A castor's fork is held up by a lower row of balls. The piece wanted carries that row, stands still with the mounting plate, and gives the brake something to lock the swivel on.

Positions: radii from the swivel axis, depths below the underside of the upper cup, against which this piece is clamped.

- Kingpin: hexagon 9 mm across flats; its spread end, 12.6 mm across, needs a flat seat below.
- Balls: 18 of 4 mm at radius 13 mm, centres 3.3 mm deep.
- Brake: two teeth, 3 mm wide, at 15° to either side of the fork's middle plane. They reach in to radius 15.3 mm. Free, their tips are 7.7 mm deep; they rise to lock.
- The swivel must catch within 40° of turn.
- Fork's skirt around it: inside radius 20 mm.
- Loads: 112 N on the balls when the castor stands loaded; about 380 N on the balls and 320 N sideways on the teeth when it is shoved while locked.
- Greased, indoors. 500,000 a year.

Both jobs fit one drawn cup: a ball track at the foot of its wall, and lock notches in its rim.

The sheet is 1.6 mm S235. The rim lies over 5 mm below the floor, and the cup is formed in two draws. Track and notch edges are then case-hardened to 58 HRC, and the piece is painted.

The wall falls at 55° and turns into the flat rim with an inside radius of 2.1 mm, in which the 4 mm balls run. The rim's underside is 6.9 mm deep, so the free teeth pass 0.8 mm below it.

Twelve notches give a catch every 30°. They start 15° off the middle plane, so that both teeth find a notch together. Each is 4 mm wide, 0.5 mm more than the tooth on either side. Their floors lie at radius 14.7 mm, inside the tips' 15.3. The rim ends at 18 mm, 2 mm clear of the skirt.

The floor stays flat far enough out for the pin's 12.6 mm end.

CAD program (FreeCAD, mm):

```python
"""Lower cup, in its place in the castor: z is the swivel axis and points up from the ground under the wheel.

The underside of the upper cup, from which the brief measures depths, is at z = FLOOR_Z - CUP_T = 64.3.
"""

from math import asin, cos, degrees, radians, sin, tan

import FreeCAD as App
import Part
from FreeCAD import Vector


def slope(angle):
    return tan(radians(angle))


PLAY = 0.2
FORK_T = 2
SHELF_Z = 64
BALL_D, TRACK_R, END_PLAY = 4, 2.1, 0.2  # the paint takes 0.08 of the play
UPPER_R = 16.5
LOWER_R = 13
SEAT = TRACK_R - BALL_D / 2 - END_PLAY / 4  # from a ball's centre to that of its track
CROWN_FLANK = degrees(asin((UPPER_R - LOWER_R) / (2 * TRACK_R + FORK_T)))
CROWN_Z = SHELF_Z + (2 * TRACK_R + FORK_T) * (1 - cos(radians(CROWN_FLANK)))
LOWER_Z = CROWN_Z - FORK_T - TRACK_R + SEAT
HEIGHT = 73
FLOOR_Z = 65.5  # underside of the mounting plate's sunken middle, under which the upper cup lies
CUP_T = 1.2
LOCK_T, LOCK_R, LOCK_SLOPE = 1.6, 18, 55  # lower cup
LOCK_Z = LOWER_Z + SEAT - TRACK_R - LOCK_T  # underside of its notched rim
NOTCHES, NOTCH_W, NOTCH_R = 12, 4, 14.7  # the notches' floors stay clear of the teeth's tips
KING_AF = 9
KING_HOLE_AF = KING_AF + PLAY

Z_AXIS = Vector(0, 0, 1)


def lower_cup_form(rim_r=LOCK_R):
    floor, foot = FLOOR_Z - CUP_T - LOCK_T, LOWER_R - (TRACK_R + LOCK_T) * slope(LOCK_SLOPE / 2)
    # centres of the bends at the floor's edge and at the foot of the slope
    edge_r = foot - (floor - LOCK_Z) / slope(LOCK_SLOPE) - LOCK_T * slope(LOCK_SLOPE / 2)
    edge_z = floor - LOCK_T
    track_z = LOCK_Z + LOCK_T + TRACK_R
    inner, outer = LOCK_T, 2 * LOCK_T
    track, under = TRACK_R, TRACK_R + LOCK_T

    def on_edge(r, angle):
        return Vector(edge_r + r * sin(radians(angle)), 0, edge_z + r * cos(radians(angle)))

    def on_track(r, angle):
        return Vector(LOWER_R - r * sin(radians(angle)), 0, track_z - r * cos(radians(angle)))

    def line(a, b):
        return Part.LineSegment(a, b).toShape()

    def bend(point, r):
        return Part.Arc(point(r, 0), point(r, LOCK_SLOPE / 2), point(r, LOCK_SLOPE)).toShape()

    under_rim = Vector(rim_r, 0, LOCK_Z)
    upper_rim = Vector(rim_r, 0, LOCK_Z + LOCK_T)
    under_middle = Vector(0, 0, floor)
    upper_middle = Vector(0, 0, floor + LOCK_T)
    profile = Part.Wire([
        # underside
        line(under_middle, on_edge(inner, 0)),
        bend(on_edge, inner),
        line(on_edge(inner, LOCK_SLOPE), on_track(under, LOCK_SLOPE)),
        bend(on_track, under),
        line(on_track(under, 0), under_rim),
        line(under_rim, upper_rim),
        # upper side
        line(upper_rim, on_track(track, 0)),
        bend(on_track, track),
        line(on_track(track, LOCK_SLOPE), on_edge(outer, LOCK_SLOPE)),
        bend(on_edge, outer),
        line(on_edge(outer, 0), upper_middle),
        line(upper_middle, under_middle),
    ])
    # the seam of the rim falls in a notch
    profile = profile.rotated(Vector(), Z_AXIS, 180 / NOTCHES)
    return Part.Face(profile).revolve(Vector(), Z_AXIS, 360)


king_r = KING_HOLE_AF / cos(radians(30)) / 2
corners = [Vector(king_r * cos(radians(60 * i)), king_r * sin(radians(60 * i)), 0) for i in range(6)]
king_hole = Part.Face(Part.makePolygon(corners + corners[:1])).extrude(Vector(0, 0, HEIGHT))

notch = Part.makeBox(2 * (LOCK_R - NOTCH_R), NOTCH_W, HEIGHT, Vector(NOTCH_R, -NOTCH_W / 2, 0))
notch = notch.makeFillet(LOCK_T / 2, [e for e in notch.Edges if e.BoundBox.ZLength > HEIGHT / 2])
notches = [notch.rotated(Vector(), Z_AXIS, (i + 0.5) * 360 / NOTCHES) for i in range(NOTCHES)]

result = lower_cup_form().cut(king_hole).cut(notches)
Part.show(result)
```
